A flexible tail fin drives a robot fish. It should bend behind its mount and lag each stroke. The datum is the line of its two mounting screws, on the fish's centre line.

- A metal mount grips the root in a slot 6 wide, from 8 ahead of the datum to 12 behind.
- Two M3 screws cross at heights 10 and -5, inside metal sleeves 4.5 across and 6 long.
- A 0.8 mm stainless spring-steel core, supplied, lies in the middle plane. Its two rays end 138 aft at height 92, and 98 aft at height -136.
- The tail's axis is 67 ahead of the datum and gives 3 N m: about 20 N spread over the fin.
- Stay within 250 aft, and above height -190 so that the fin clears the bench.
- It beats about once a second in sea water and sunlight. Make 20 a year.

The steel core supplies the spring; the rubber supplies area and a soft edge. EPDM stands sunlight and sea water. It is pressed round the core in a two-part mould that parts in the core's plane, so both sides release. The core's front edge stands bare inside the slot, up to about 5 mm ahead of the rubber. The steel is therefore primed with a rubber-to-metal bonding agent before moulding, or sea water would creep in along it.

The blade is 250 mm high and reaches about 151 mm behind the screws. Both lobes sweep back around a central notch, and they cover the rays to their ends.

The root is 7 mm thick, so the 6 mm slot squeezes it and holds it without rattle. It keeps that thickness until 16 mm behind the screws, just past the mount. From there it tapers to about 3.2 mm at the upper tip and 4.4 mm at the lower, so bending begins behind the mount and the edge follows softly.

Two 4.6 mm holes take the sleeves. The screws then clamp on metal, and the rubber sees only the slot's squeeze.

The part in CadQuery (millimetres):

```python
"""Fin, lying flat: x runs aft from the line of the screws, y is height, and z is thickness from the middle plane.

FIN_X and FLEX_X are distances from the fish's nose, to the screws and to the start of the taper."""

import cadquery as cq

FIN_X = 749
FIN_SCREWS = (10, -5)
FIN_TIP = 3
FIN_CORE = 0.8
FLEX_X = 765
FIN_ROOT = 7
FIN_HOLE = 4.6
FIN_FRONT = [(147, 102), (121, 97.5), (91, 88), (61, 74), (31, 53), (14, 37), (2, 21), (-5, 5), (-5, -16), (1, -35), (16, -65), (31, -87), (61, -119), (91, -141), (104, -148)]
FIN_TIPS, FIN_NOTCH, FIN_HOLLOWS = ((151, 97), (110, -143)), (86, -18), ((121, 35), (102, -80))
FIN_RAYS = [(-7.5, 15), (-7.5, -12), (0, -16), (5, -35), (30, -77), (98, -136), (52, -72), (38, -10), (66, 44), (138, 92), (50, 58), (17, 34), (3, 16)]


def fin_outline():
    return (
        cq.Workplane("XY")
        .moveTo(*FIN_FRONT[0])
        .spline(FIN_FRONT[1:], includeCurrent=True)
        .radiusArc(FIN_TIPS[1], -4.5)
        .threePointArc(FIN_HOLLOWS[1], FIN_NOTCH)
        .threePointArc(FIN_HOLLOWS[0], FIN_TIPS[0])
        .radiusArc(FIN_FRONT[0], -3.8)
        .close()
    )


def make_fin_core():
    """A broad root and two tapering rays, so that it bends evenly; the rubber closes round all but the root's front edge."""
    outline = cq.Sketch().polygon([*FIN_RAYS, FIN_RAYS[0]]).vertices().fillet(2)
    return cq.Workplane("XY", origin=(0, 0, -FIN_CORE / 2)).placeSketch(outline).extrude(FIN_CORE)


def fin_blade():
    root = FLEX_X - FIN_X
    taper = (
        cq.Workplane("XZ")
        .polyline([(-20, -FIN_ROOT / 2), (root, -FIN_ROOT / 2), (160, -FIN_TIP / 2), (160, FIN_TIP / 2), (root, FIN_ROOT / 2), (-20, FIN_ROOT / 2)])
        .close()
        .extrude(160, both=True)
    )
    screws = (
        cq.Workplane("XY")
        .pushPoints([(0, y) for y in FIN_SCREWS])
        .circle(FIN_HOLE / 2)
        .extrude(FIN_ROOT, both=True)
    )
    return fin_outline().extrude(FIN_ROOT, both=True).intersect(taper).cut(screws)


result = fin_blade().cut(make_fin_core())
```
